Inside a light-tight barrel of 80 mm bore, which slides on last, one piece holds the filter wheel's motor and the detector in line with the beam. From the barrel's axis: the motor is central, with a 22 mm pilot and four M2.5 threads, 4.5 mm deep, at (±11.5, ±11.5). The beam passes at (-23, 0). There the detector's spacer has a 10.95 mm pilot, with M3 screws at (-24, ±12). Three M3 posts from the front cap stand at 35 mm radius, at 0, 120 and 240 degrees. A tray is screwed on with M3 at (27, ±16). A 5 mm index sensor goes at 28 mm radius, -67.5 degrees. The wheel turns on the far side from the motor, its hub 10 mm from the motor's face. The parts weigh a few hundred grams. 30 a year.

The distance between motor axis and beam decides whether each filter lands in the light, so both are located by bores in one plate, drilled in a single set-up: 22.1 mm for the motor, 11 mm for the detector's spacer.

The plate is a disc of 78 mm, which leaves 1 mm all round for the barrel to slide over and still keeps metal outside the post holes.

It is 6 mm thick. With M2.5 x 10 screws, 4 mm then enters the motor's 4.5 mm threads, and the heads stay 1.5 mm below the wheel's hub. The load is small, so strength plays no part.

The tray's holes are tapped, and the others are plain. 6061 is milled from plate and anodised black, because stray light in this space could reach the detector.

The part in build123d (millimetres):

```python
"""Optical frame."""

import math
from build123d import *

CLEAR = {2: 2.4, 2.5: 2.9, 3: 3.4, 4: 4.5, 5: 5.5, 6: 6.6}
BEAM_X = -23
FRAME_T = 6
FRAME_D = 78
POST_R = 35
INDEX_R = 28
INDEX_ANGLE = -67.5
SMALL_P = 23
SMALL_PILOT = 22
DETECTOR_SCREWS = [(-24, -12), (-24, 12)]
BREAK_PILOT = 11
TRAY_SCREWS = [(27, -16), (27, 16)]
UP, DOWN = (Align.CENTER, Align.CENTER, Align.MIN), (Align.CENTER, Align.CENTER, Align.MAX)


def polar(r, angle):
    return r * math.cos(math.radians(angle)), r * math.sin(math.radians(angle))


def ring_of(r, count, start=0):
    return [polar(r, start + 360 * k / count) for k in range(count)]


def grid(w, h=None, at=(0, 0)):
    return [(at[0] + i * w / 2, at[1] + j * (h or w) / 2) for i in (-1, 1) for j in (-1, 1)]


def on(side, level, points):
    """Places on the face that looks toward side ("+X" ... "-Z"); points give the two other coordinates in their order."""
    k, sign = "XYZ".index(side[1]), int(side[0] + "1")
    normal = [sign * (i == k) for i in range(3)]
    return [Plane((*p[:k], level, *p[k:]), x_dir=(k != 0, k == 0, 0), z_dir=normal).location for p in points]


def drill(places, d, depth):
    with Locations(*places):
        Cylinder(d / 2, depth, align=DOWN, mode=Mode.SUBTRACT)


def rod(d, z0, z1, mode=Mode.ADD, at=((0, 0),)):
    with Locations(*[(x, y, z0) for x, y in at]):
        Cylinder(d / 2, z1 - z0, align=UP, mode=mode)


POSTS = ring_of(POST_R, 3)
INDEX_AT = [polar(INDEX_R, INDEX_ANGLE)]

with BuildPart() as frame:
    rod(FRAME_D, 0, FRAME_T)
    drill(on("+Z", FRAME_T, [(0, 0)]), SMALL_PILOT + 0.1, FRAME_T)
    drill(on("+Z", FRAME_T, grid(SMALL_P)), CLEAR[2.5], FRAME_T)
    drill(on("+Z", FRAME_T, POSTS + DETECTOR_SCREWS), CLEAR[3], FRAME_T)
    drill(on("+Z", FRAME_T, TRAY_SCREWS), 3, FRAME_T)
    drill(on("+Z", FRAME_T, [(BEAM_X, 0)]), BREAK_PILOT, FRAME_T)
    drill(on("+Z", FRAME_T, INDEX_AT), 5.1, FRAME_T)

result = frame.part
```
